Two gears of a servo turn on one fixed axis, and this part is that axis.

It lies in two brass bushes with 2 mm bores. From the blind end of the lower socket, the lower bush fills 0 to 2 mm and the upper one 12.9 to 14.9 mm, where the upper socket is blind too. The bushes sit in separate plastic parts that close over the pin at assembly, so it has to find the upper one unseen.

The heavy gear has a 2 mm bore and bears on the axis from about 6 to 12.6 mm. At stall it pushes sideways with 420 N in all, centred at 8.7 mm. The light gear below it hardly counts. Speeds are up to 178 rpm on the heavy gear and 2,843 rpm on the light one, with grease. 50,000 a year.

Bending decides the material. The lower bush takes 420 x (13.9 - 8.7) / 12.9 = about 170 N. Over the 5 mm from its middle to the end of the heavy gear's bore this makes about 840 N mm, and on a pin just under 2 mm that is about 1,100 MPa. A soft steel pin would stay bent, so I use 100Cr6, hardened. The hard surface also suits the gears that run on it.

The pin is headed from wire, hardened and ground to 1.97 mm. That gives 0.03 mm of play in bushes and gears, enough for grease and for a small error between the two plastic parts.

At 14.7 mm it is 0.2 mm shorter than the space between the blind ends, so the case never closes on it. A 0.3 mm chamfer at both ends guides it into the upper bush, and it can go in either way up.

CAD program (build123d, mm):

```python
"""Middle pin, drawn up from its lower end. The heights ending in _z count from the joint of the two plastic parts, 4.4 mm above the blind end of the lower socket."""

from build123d import *

end_play, rest = 0.2, 0.05  # along each axis in all, more than the two plastic parts stray together; the gap under each gear on the middle pin
gear_gap = 0.3  # left between two gears that overlap in plan, when each has floated as far as it can toward the other
lead_in = 0.3
bore_d = 2
pin_play = 0.03
pin_d = bore_d - pin_play
bush_l = 2
top_bush_z = 8.5
first_wheel_w, second_wheel_w, third_wheel_w, output_wheel_w = 1, 1.5, 2.5, 3.8
stub_proud = 0.15
third_top = top_bush_z - end_play + 2 * rest
third_wheel_z = third_top - stub_proud - third_wheel_w
output_wheel_z = third_pinion_z = third_wheel_z - 2 * rest - gear_gap - end_play - output_wheel_w
second_wheel_z = third_pinion_z - 2 * rest - gear_gap - end_play / 2 - second_wheel_w
first_wheel_z = second_wheel_z - end_play / 2 - gear_gap - (end_play - rest) - first_wheel_w
first_pinion_z = first_wheel_z - stub_proud
middle_bush_z = first_pinion_z - rest - bush_l
middle_pin_l = top_bush_z + bush_l - middle_bush_z - end_play
ON_BASE = (Align.CENTER, Align.CENTER, Align.MIN)

with BuildPart() as part:
    Cylinder(pin_d / 2, middle_pin_l, align=ON_BASE)
    chamfer(part.edges().filter_by(GeomType.CIRCLE), lead_in)

result = part.part
```
